Close a drone's battery case from above, for good: the polycarbonate tray below has a rim of 137.6 × 33.5 mm and walls of 1.1 mm, whose inner part steps down by 0.8 mm behind an outer 0.5 mm, with a small melting ridge on the step. Heights count from that rim and lengths from its rear end. The cells' top lies at 2.4 and a foam pad on them, centred at 89, reaches 8.4 and should be squeezed slightly; a circuit board's top is at -2.5, on pegs 2.0 mm thick at 5.6, ±10.8, that end at -1.3 and need something to keep the board down. A latch bolt, 5.8 mm wide, enters 1.4 mm through the front end on the centre line, up to height 2.5, and a gloved thumb must reach its slider just ahead; a 13 mm wide clip straddles the rear wall. Upside down, the cells press with 1.5 N; 1,500 a year.

The tray is polycarbonate, so the cover is too: like materials weld well by ultrasound. It is injection moulded with a 1.1 mm wall.

A tongue 0.65 mm long fits inside the tray's outer wall with 0.05 mm of play and places the cover. It leaves 0.15 mm above the step for the melt, and the cover's rim stops the weld. The tongue is left out at the clip in the rear wall and at the bolt in front.

The crown rises to about 9.0 mm, just low enough inside to squeeze the foam and keep the cells from moving. In front, a pocket 6.6 mm wide takes the bolt and is walled off from the cells. Above it a recess about 1 mm deep widens from 6 to 7.5 mm toward the slider. It only points the way: a gloved thumb, some 25 mm wide, doesn't fit into it. The thumb reaches the slider from above, since the slider's top begins about 8 mm ahead of the cover and little more than 1 mm below the crown there.

Two posts reach down over the board's pegs with 2.2 mm holes. They end 0.15 mm above the board, so it can't lift and isn't pressed during welding.

CAD program (CadQuery, mm):

```python
"""Battery cover. Its tongue goes into the tray's step, which places it, and is welded there; its rim is the weld's stop.
X forward, z up; the tray's rim is at z = 49.5 and its rear end at x = -81."""

import math
import cadquery as cq

DRAFT = 1.0
TAIL = -81
BOSS_2 = 4.4
BAY_FRONT = 56.4
BAY_FLOOR = 26.5
BAY_HALF = 16.55
BAY_SLOPE = 0.02
RECESS = [(42, 2.9), (64, 4.2)]              # x and half width of the thumb recess
PACK, PACK_HOLES = (-78, -51.5, 13.5, 46, 1.0), [(-75.4, 10.8), (-75.4, -10.8)]
COVER_ROWS = [(-83, 51.4, 2.5, 54.5), (-60, 53.4, 2.5, 56.3), (-37, 54.8, 3, 57.3), (-10, 56.2, 7, 58.2), (10, 56.8, 12, 58.4),
              (32, 56.2, 12, 57.6), (58, 54.2, 10, 55.5)]
PACK_SEAM = 49.5
PACK_WALL = 1.1
PACK_PLAY = 0.25
STEP_IN, STEP_DEEP, STEP_PLAY = 0.5, 0.8, 0.05   # the weld's step joint
MELT = 0.15
NECK_HALF = 6.5


def lean(height, degrees=DRAFT):
    return abs(height) * math.tan(math.radians(degrees))


def both_sides(half):
    """A closed outline from its half on the + side."""
    return [*half, *((-p[0], *p[1:]) for p in half[::-1] if p[0])]


def post(x, y, z0, z1, d, draft=DRAFT):
    """A boss or cored hole, d across at z0, that narrows toward z1 (widens, if the draft is negative)."""
    profile = [(0, z0), (d / 2, z0), (d / 2 - lean(z1 - z0, draft), z1), (0, z1)]
    return cq.Workplane("XZ").polyline(profile).close().revolve(360, (0, 0), (0, 1)).translate((x, y, 0))


def inset(outline, by):
    """A polygon with each side moved inward by its own amount."""
    sides = list(zip(outline, [*outline[1:], outline[0]]))
    way = math.copysign(1, sum(a[0] * b[1] - a[1] * b[0] for a, b in sides))
    lines = []
    for (a, b), shift in zip(sides, by):
        length = math.dist(a[:2], b[:2])
        nx, ny = way * (a[1] - b[1]) / length, way * (b[0] - a[0]) / length
        lines.append((nx, ny, nx * a[0] + ny * a[1] + shift))
    corners = []
    for (a, b, c), (d, e, f), old in zip([lines[-1], *lines], lines, outline):
        corners.append(((c * e - b * f) / (a * e - b * d), (a * f - c * d) / (a * e - b * d), *old[2:]))
    return corners


def wire(outline, x):
    """A (y, z) polygon at x; a third number at a corner blends it over that distance."""
    def toward(p, q):
        cut = min(p[2], 0.45 * math.dist(p[:2], q[:2])) if len(p) > 2 else 0
        corner = cq.Vector(x, p[0], p[1])
        return corner + (cq.Vector(x, q[0], q[1]) - corner).normalized() * cut
    edges = []
    for before, p, after in zip([outline[-1], *outline], outline, [*outline[1:], outline[0]]):
        if len(p) > 2:
            edges.append(cq.Edge.makeBezier([toward(p, before), cq.Vector(x, p[0], p[1]), toward(p, after)]))
        edges.append(cq.Edge.makeLine(toward(p, after), toward(after, p)))
    return cq.Wire.assembleEdges(edges)


def block(x0, x1, y0, y1, z0, z1, draft=DRAFT):
    """A rectangle drawn at z0 and taken to z1, narrowing by the draft."""
    cut = 2 * lean(z1 - z0, draft)
    return (
        cq.Workplane("XY", origin=((x0 + x1) / 2, (y0 + y1) / 2, z0))
        .rect(x1 - x0, y1 - y0)
        .workplane(offset=z1 - z0)
        .rect(x1 - x0 - cut, y1 - y0 - cut)
        .loft(ruled=True)
    )


def across(outline, half=60):
    """An (x, z) outline extruded to both sides."""
    return cq.Workplane("XZ").polyline(outline).close().extrude(half, both=True)


def faired(rows, count):
    """Rows at even steps, on curves through the given ones that never overshoot them."""
    rates = [[(v - u) / (b[0] - a[0]) for u, v in zip(a, b)] for a, b in zip(rows, rows[1:])]
    slopes = [rates[0], *([2 * p * q / (p + q) if p * q > 0 else 0 for p, q in zip(a, b)] for a, b in zip(rates, rates[1:])), rates[-1]]
    out = []
    for i in range(count):
        x = rows[0][0] + (rows[-1][0] - rows[0][0]) * i / (count - 1)
        k = max(j for j in range(len(rows) - 1) if rows[j][0] <= x)
        h = rows[k + 1][0] - rows[k][0]
        t = (x - rows[k][0]) / h
        out.append([(1 + 2 * t) * (1 - t) ** 2 * a + t * (1 - t) ** 2 * h * p + t * t * (3 - 2 * t) * b + t * t * (t - 1) * h * q
                    for a, b, p, q in zip(rows[k], rows[k + 1], slopes[k], slopes[k + 1])])
    return out


def skin(rows, section, wall, count):
    """A smooth body along x; with a wall, the room inside it, which runs out past the sections' closing side."""
    rows = faired(rows, count)
    outlines = [section(*row[1:]) for row in rows]
    sections = []
    for k, (row, outline) in enumerate(zip(rows, outlines)):
        a, b = max(k - 1, 0), min(k + 1, count - 1)
        walls = []
        for i in range(len(outline) - 1):
            side = (cq.Vector(*outline[i + 1][:2]) - cq.Vector(*outline[i][:2])).normalized()
            drift = sum((cq.Vector(*outlines[b][j][:2]) - cq.Vector(*outlines[a][j][:2]) for j in (i, i + 1)), cq.Vector()) * 0.5
            walls.append(wall * math.hypot(1, side.cross(drift).z / (rows[b][0] - rows[a][0])))
        sections.append(wire(inset(outline, [*walls, -wall]), row[0]))
    return cq.Workplane(obj=cq.Solid.makeLoft(sections))


def thumb_recess(side, grow=0.0):
    """An (x, z) outline, as wide as the recess, which widens toward the slider."""
    plan = [(x, y) for y, x in both_sides([(half + grow, x) for x, half in RECESS])]
    return across(side).intersect(cq.Workplane("XY", origin=(0, 0, 50)).polyline(plan).close().extrude(11))


PACK_HALF = BAY_HALF - PACK_PLAY + BAY_SLOPE * (PACK_SEAM - BAY_FLOOR)
PACK_FRONT = BAY_FRONT - PACK_PLAY + BAY_SLOPE * (PACK_SEAM - BAY_FLOOR)
POCKET_X, POCKET_HALF = PACK_FRONT - 2, 3.3  # the bolt's pocket, walled off from the cells


def cover_section(edge, ridge, crown):
    return both_sides([(PACK_HALF, PACK_SEAM), (PACK_HALF - 0.025 * (edge - PACK_SEAM), edge, 0.5), (ridge, crown - 0.02 * ridge, 1), (0, crown + 0.02 * ridge, 6)])


def cover_body(wall=0.0):
    low = PACK_SEAM - 2
    ends = [(TAIL + wall - lean(2), low), (PACK_FRONT - wall + lean(2), low), (PACK_FRONT - wall - lean(12), PACK_SEAM + 12), (TAIL + wall + lean(12), PACK_SEAM + 12)]
    return skin(COVER_ROWS, cover_section, wall, 12).intersect(across(ends))


def rim(inward):
    """The pack's outline at its seam, moved inward."""
    return TAIL + inward, PACK_FRONT - inward, inward - PACK_HALF, PACK_HALF - inward


tip = PACK_SEAM - STEP_DEEP + MELT
tongue = block(*rim(STEP_IN + STEP_PLAY), PACK_SEAM, tip, 3).cut(block(*rim(PACK_WALL - 0.02), PACK_SEAM, tip, -0.6))
# The step joint runs all round, but for the tail clip and the bolt's pocket.
for x, half in ((TAIL, NECK_HALF - 1 + 1.3), (PACK_FRONT, POCKET_HALF + 1 + 1.3)):
    tongue = tongue.cut(block(x - 2, x + 2, -half, half, PACK_SEAM - 2, PACK_SEAM + 1, -3))

room = cover_body(PACK_WALL).cut(thumb_recess([(42.5, 54.7), (58, 53.6), (58, 60), (42.5, 60)], PACK_WALL))
cover = (
    cover_body()
    .cut(room)
    .cut(thumb_recess([(43, 57.2), (44.4, 55.7), (58, 54.9), (58, 60), (43, 60)]))
    .union(tongue)
    .union(block(POCKET_X - 1, PACK_FRONT - 0.5, -POCKET_HALF - 1.05, POCKET_HALF + 1.05, PACK_SEAM, 54.2, -0.6))
    .cut(block(POCKET_X, PACK_FRONT + 1, -POCKET_HALF, POCKET_HALF, PACK_SEAM - 1, 52.8))
)
post_room = cover_body(PACK_WALL / 2).union(block(-90, 0, -20, 20, PACK[3], PACK_SEAM, 0))
for x, y in PACK_HOLES:              # posts that keep the board down on the tray's pegs
    cover = cover.union(post(x, y, PACK[3] + PACK[4] + 0.15, 60, BOSS_2, -0.6).intersect(post_room))
    cover = cover.cut(post(x, y, PACK[3], 52, 2.2, 0.6))

result = cover
```
